Three frame bars meet at right angles at every corner of a ducted fan's cabinet, and this part joins them. Measured from the outer point where the cabinet's three faces meet, each bar begins 35 mm away; it is an extruded tube 18 mm square outside, flush with those faces, with a 15 mm square bore, its one edge along the cabinet's own edge rounded to a radius of 5 mm outside and 3.5 mm in the bore, and on each face a 5 mm thick foam tape has to run on across the corner, lying 10 mm below the face and 18 to 23 mm in from the adjoining ones, so that the panel pressed onto it seals against 490 Pa of suction. The cabinet hangs in dry ceiling voids and weighs 34.5 kg, so lifting it by its upper bars pulls on four joints with 34.5 x 9.81 / 4 = 85 N each, and 24,000 are needed a year.

Three bars and three sealing planes meet in one piece, and 24,000 a year pay for an injection mould. Glass-filled nylon, PA6-GF30, keeps the legs stiff.

Each leg reaches 30 mm into its bar. It is 14.8 mm square, so it enters the 15 mm bore freely, while small ribs measuring 15.4 mm across are crushed and take up the bore's tolerance. The ribs taper over their last 3 mm to start easily. Whether their grip alone holds 85 N is to be tested.

Thin webs fill the angles between the arms, 10 mm below each face. Without them the foam tape would have nothing behind it at the corner.

All the hollows open along the upright leg, so the mould opens in one direction without slides. For the same reason the side ribs of the two level legs sit astride the parting plane. The walls have 0.6° of draft.

The model, in CadQuery:

```python
"""Corner. The outer point is the origin; the mould parts under the flat web."""

import math

import cadquery as cq

BAR, BAR_WALL, EDGE = 18, 1.5, 5
CORNER = 35  # along each edge
GROOVE_DEPTH = 10
LEG, LEG_PLAY, LEG_WALL, CORNER_WALL, DRAFT = 30, 0.1, 1.8, 2.2, 0.6  # the corner's legs
LEG_RIB, LEG_CRUSH = 0.7, 0.2  # ribs, drawn as moulded; the bar crushes them by so much a side


def tube_outline(size, radius):
    """A square at the origin with one rounded corner."""
    square = cq.Sketch().push([(size / 2, size / 2)]).rect(size, size).reset()
    return square.vertices("<(1,1,0)").fillet(radius).reset()


def crush_ribs(plane, places):
    """Ribs along a leg, each with a lead-in."""
    ribs = (
        cq.Workplane(plane)
        .workplane(offset=CORNER - 1)
        .pushPoints(places)
        .polygon(4, 2 * LEG_RIB)
        .extrude(LEG - 3)
    )
    tips = (
        cq.Workplane(plane)
        .workplane(offset=CORNER + LEG - 4)
        .pushPoints(places)
        .polygon(4, 2 * LEG_RIB)
        .extrude(3, taper=8)
    )
    return ribs.union(tips)


def corner_plan(inset):
    """The two bars of the corner from above, drawn in by the inset."""
    low, side, end = inset, BAR - inset, CORNER - inset
    points = [(low, low), (end, low), (end, side), (side, side), (side, end), (low, end), (low, low)]
    return cq.Sketch().polygon(points).vertices("<(1,1,0)").fillet(EDGE - inset).reset()


def pocket(center, length, width, depth):
    """A drafted core with rounded corners, down from its center."""
    outline = cq.Sketch().rect(length, width).vertices().fillet(1).reset()
    return cq.Workplane("XY", origin=center).placeSketch(outline).extrude(-depth, taper=DRAFT)


diagonal = (1, -1, 0)
leg_low, near = BAR_WALL + LEG_PLAY, BAR_WALL - LEG_CRUSH + LEG_RIB
leg, far, rim = BAR - 2 * leg_low, BAR - near, leg_low + LEG_WALL / 2
core = leg - 2 * LEG_WALL

# a level leg
drafted = (
    cq.Workplane("XY", origin=(BAR, leg_low, GROOVE_DEPTH))
    .rect(CORNER + LEG - BAR, leg, centered=False)
    .extrude(GROOVE_DEPTH, taper=DRAFT)
    .mirror("XY", (0, 0, GROOVE_DEPTH), union=True)
)
arm = (
    cq.Workplane("YZ", origin=(CORNER - 1, leg_low, leg_low))
    .placeSketch(tube_outline(leg, EDGE - BAR_WALL))
    .extrude(LEG + 1)
    .intersect(drafted)
    .union(
        crush_ribs("YZ", [(near, GROOVE_DEPTH), (far, GROOVE_DEPTH), (BAR / 2, near), (rim, far), (BAR - rim, far)])
    )
)

corner = (
    cq.Workplane("XY")
    .placeSketch(
        corner_plan(GROOVE_DEPTH * math.tan(math.radians(DRAFT))),
        corner_plan(0).moved(cq.Location((0, 0, GROOVE_DEPTH))),
    )
    .loft()
)
corner = (
    corner.faces("<Z")
    .edges()
    .filter(lambda e: min(e.Center().x, e.Center().y) < EDGE)
    .fillet(EDGE - 0.2)
)
parting = cq.Workplane("XY", origin=(0, 0, GROOVE_DEPTH))
corner = corner.union(parting.placeSketch(corner_plan(0)).extrude(BAR - GROOVE_DEPTH, taper=DRAFT))
corner = corner.union(parting.placeSketch(tube_outline(BAR, EDGE)).extrude(CORNER - GROOVE_DEPTH, taper=DRAFT))
corner = corner.union(
    cq.Workplane("XY", origin=(leg_low, leg_low, CORNER))
    .placeSketch(tube_outline(leg, EDGE - BAR_WALL))
    .extrude(LEG, taper=DRAFT)
)
corner = corner.union(crush_ribs("XY", [(near, BAR / 2), (far, BAR / 2), (BAR / 2, near), (BAR / 2, far)]))
corner = corner.union(arm).union(arm.mirror(diagonal))

# cores
corner = corner.cut(pocket((BAR / 2, BAR / 2, CORNER + LEG), core, core, CORNER + LEG - CORNER_WALL))
leg_core = pocket(
    (CORNER + LEG / 2 - LEG_WALL / 2, BAR / 2, BAR), LEG - LEG_WALL - 0.2, core, BAR - leg_low - CORNER_WALL
)
corner = corner.cut(leg_core).cut(leg_core.mirror(diagonal))
for low, high in ((CORNER_WALL, GROOVE_DEPTH - 0.2), (GROOVE_DEPTH + CORNER_WALL + 0.2, BAR - LEG_WALL)):
    bar_core = pocket(
        ((BAR + CORNER - LEG_WALL) / 2, (low + high) / 2, BAR),
        CORNER - BAR - LEG_WALL - 0.2,
        high - low,
        BAR - CORNER_WALL - 0.5,
    )
    corner = corner.cut(bar_core).cut(bar_core.mirror(diagonal))

# webs
corner = corner.union(
    cq.Workplane("XY", origin=(BAR - 1, BAR - 1, GROOVE_DEPTH))
    .rect(CORNER - BAR + 1, CORNER - BAR + 1, centered=False)
    .extrude(CORNER_WALL, taper=DRAFT)
)
web = (
    cq.Workplane("XY", origin=(BAR - 2, GROOVE_DEPTH - 0.1, GROOVE_DEPTH))
    .rect(CORNER - BAR + 2, CORNER_WALL + 0.2, centered=False)
    .extrude(CORNER - GROOVE_DEPTH, taper=DRAFT)
)
corner = corner.union(web).union(web.mirror(diagonal))

result = corner
```
